- Neighbour inside: a tapered wooden block in a prosthetic ankle. It is an oval of 53 × 61 mm at its underside, the datum, and 35.1 × 42.2 mm at its top, 56.5 mm higher.
- Neighbour outside: a rubber skin, cured on. The ankle's finished surface is 4.5 mm outside the wood, and the skin needs at least 3 mm of that. It must also seal to bare wood at the top.
- Four 4 mm wood screws enter the wood about 15 mm above the datum, 90 degrees apart and 16 mm deep.
- A cord band comes up the front and ends 12 mm above the datum.
- Job: keep the screws from splitting the wood, and give the rubber a hold on it.
- Quantity: 16,000 a year.

Splitting is stopped by tension round the block, and rubber keys best into something rough. A turn of rubberised nylon cord gives both. It is cut to a curve, cemented and wound on, so it follows the taper without a tool of its own. A straight strip would pucker: the wood is 167 mm round at the wrap's lower edge, and only 124 mm at its upper one.

One layer is 1 mm thick, which leaves 3.5 mm for the skin. It begins 12 mm above the wood's underside, where the front band ends, so the two don't pile up. That is also 3 mm below the screws' axes, so every screw passes through cord and has some on both sides.

The ends of the turn must butt. A lap would be 2 mm thick and leave the skin 2.5 mm, less than the 3 mm it needs. A butt carries no pull itself, so it lies midway between two screws: every screw then has at least 20 mm or so of cemented cord to its left and right, which holds the wood together there.

The wrap ends at 54 mm. The last 2.5 mm of wood stays bare, and there the rubber closes straight on to the block and over its top.

The part in CadQuery (millimetres):

```python
"""Ankle wrap. A turn of cord round the wood. It keys the rubber, and keeps the screws from splitting the wood."""

import math
import cadquery as cq

ANKLE_Z = 60  # underside of the ankle block
STUB_TOP = 120
STUB_BASE, STUB_TIP = (62, 70), (43, 50)  # across and along the foot: a cone of 9 degrees, on which the shank bears
STATIONS = [k * math.pi / 8 for k in range(16)]
SKIN = 4.5
CORD = 1
WRAP_TOP = STUB_TOP - 6
BLOCK_TOP = STUB_TOP - 3.5
CORD_TOP = 72


def stub_radii(z, less=0):
    """Half the stub's width and length at that height."""
    return [(u + (v - u) * (z - ANKLE_Z) / (STUB_TOP - ANKLE_Z)) / 2 - less for u, v in zip(STUB_BASE, STUB_TIP)]


def stub_ring(z, less=0):
    a, b = stub_radii(z, less)
    return [(-a * math.sin(t), b * math.cos(t)) for t in STATIONS]


def stub(top, less=0):
    knots = list(range(len(STATIONS) + 1))
    return (
        cq.Workplane("XY", origin=(0, 0, ANKLE_Z))
        .spline(stub_ring(ANKLE_Z, less), periodic=True, parameters=knots, makeWire=True)
        .workplane(offset=top - ANKLE_Z)
        .spline(stub_ring(top, less), periodic=True, parameters=knots, makeWire=True)
        .loft(clean=False)
    )


def wrapped_wood():
    above = cq.Workplane("XY", origin=(0, 0, CORD_TOP)).box(200, 200, 100, centered=(True, True, False))
    return stub(WRAP_TOP, SKIN - CORD).intersect(above)


def make_ankle_block():
    """Its layers stand upright and run along the foot, with their grain upright, so that a step bends it along the grain. A foot that is screwed into its shank has no bolt."""
    return stub(BLOCK_TOP, SKIN)


result = wrapped_wood().cut(make_ankle_block())
```
